One upright at the back of a bench furnace carries everything above the control base and hides the wiring. Heights are from the bench, widths from the centre line. Its front face meets the base at M6 bolts 34 mm out, 45 and 108 mm up; a lower tube bracket on M5 screws 34 mm out at 335; welded-on bars for the heating body at 533 and 733; and upper tube arms on M5 screws 14 and 34 mm out at 900. Wires enter through grommets with rims of 24 mm at 76 and 12 mm at 583. Two thermocouple heads, 20 mm wide, stand out backward between 615 and 691. A 7 mm cable runs down inside, clipped by an M4 screw at 250, behind a removable cover. A fan plate that must come out backward ends 52 mm left of centre. Feet keep the upright 20 mm off the bench; it may reach 1.2 m, and takes a 50 N push at its top. We build 300 a year.

Stiffness and a wire duct are wanted from the same piece, so I fold a channel, open to the rear, from 3 mm S235.

It ends 1,040 mm above the bench, 932 mm above the upper base bolts. The push gives 50 N × 932 mm = 46.6 N·m there. With the bolt holes taken off, a channel of 100 × 20 mm has a section modulus of about 636 mm³, so the stress is 73 MPa. A flat strip of the same width and thickness would see 358 MPa and yield.

At 100 mm wide it passes the fan plate with 2 mm to spare. The 17 mm of depth inside takes the 7 mm cable and the cover.

A window of 40 × 88 mm lets the thermocouple heads through, so they can be drawn out from behind. It is cut where the push gives less than half the moment. The 28 mm holes clear the grommets' rims. Bracket holes are 6.4 mm, for pressed-in M5 nuts, as the 3 mm wall is thin for a thread.

The part in build123d (millimetres):

```python
"""Column."""

from build123d import *

PLATE = 3  # column, body bars, upper arms and lower bracket
CLEAR = {3: 3.4, 4: 4.5, 5: 5.5, 6: 6.6}  # clearance holes
CLINCH = {3: (4.2, 6.3, 1.5), 4: (5.4, 7.9, 2), 5: (6.4, 8.7, 2), 6: (8.7, 11, 4)}  # shank, body, height
BODY_Z = 633
PROBE_Z, PROBE_WINDOW = (0, 40), (40, 88)  # for control and for the limiter; their window in the column
GROMMET_ROOM = 28
SENSOR_Z = -50
HEIGHT = 1040
COLUMN_W, COLUMN_D = 100, 20
COLUMN_HOLE_X = 34
COLUMN_BOLTS = (45, 108)
WIRE_Z = 76  # wire way from base to column
CLIP_Z, SPARE_Z = 250, 360
UPPER_Z = 900
ARM_SCREWS = (14, COLUMN_HOLE_X)
LOWER_Z = 335
FOOT_H = 20
CUT = Mode.SUBTRACT
Y = Vector(0, 1, 0)
Z = Vector(0, 0, 1)
BOTH = (-1, 1)


def facing(way, *point):
    """A place whose z axis points the given way."""
    return Plane(origin=point, z_dir=way).location


def folded(points, thickness, plane=Plane.XY, radii=None):
    """The section of a bent sheet that lies to the left of the points; radii names larger inside radii by point."""
    line = [Vector(p) for p in points]
    normals = [Z.cross(b - a).normalized() for a, b in zip(line, line[1:])]
    pairs = list(zip([normals[0], *normals], [*normals, normals[-1]]))
    other = [p + (a + b) * (thickness / (1 + a.dot(b))) for p, (a, b) in zip(line, pairs)]
    with BuildSketch() as section:
        Polygon(*line, *other[::-1], align=None)
        for k, (a, b) in enumerate(pairs[1:-1], 1):
            radius = (radii or {}).get(k, thickness)
            inner, outer = (other[k], line[k]) if a.cross(b).Z > 0 else (line[k], other[k])
            fillet(section.vertices().sort_by_distance(inner)[0], radius)
            fillet(section.vertices().sort_by_distance(outer)[0], radius + thickness)
    return plane * section.sketch


BOLT_SPOTS = [(s * COLUMN_HOLE_X, z) for z in COLUMN_BOLTS for s in BOTH]
BRACKET_SCREWS = [facing(-Y, s * x, 0, z) for x, z in ((COLUMN_HOLE_X, LOWER_Z), *[(x, UPPER_Z) for x in ARM_SCREWS]) for s in BOTH]

half = COLUMN_W / 2
with BuildPart() as column:
    extrude(folded([(-half, COLUMN_D), (-half, 0), (half, 0), (half, COLUMN_D)], PLATE, Plane.XY.offset(FOOT_H)), amount=HEIGHT - FOOT_H)
    with BuildSketch(Plane.XZ):
        with Locations(*BOLT_SPOTS, *[(s * COLUMN_HOLE_X, SPARE_Z) for s in BOTH]):
            Circle(CLEAR[6] / 2)
        with Locations((0, WIRE_Z), (0, BODY_Z + SENSOR_Z)):
            Circle(GROMMET_ROOM / 2)
        with Locations((0, BODY_Z + sum(PROBE_Z) / 2)):
            RectangleRounded(*PROBE_WINDOW, 8)
        with Locations((0, CLIP_Z)):
            Circle(CLEAR[4] / 2)
    extrude(amount=-PLATE, mode=CUT)
    with Locations(*BRACKET_SCREWS):
        Hole(CLINCH[5][0] / 2, PLATE)

result = column.part
```
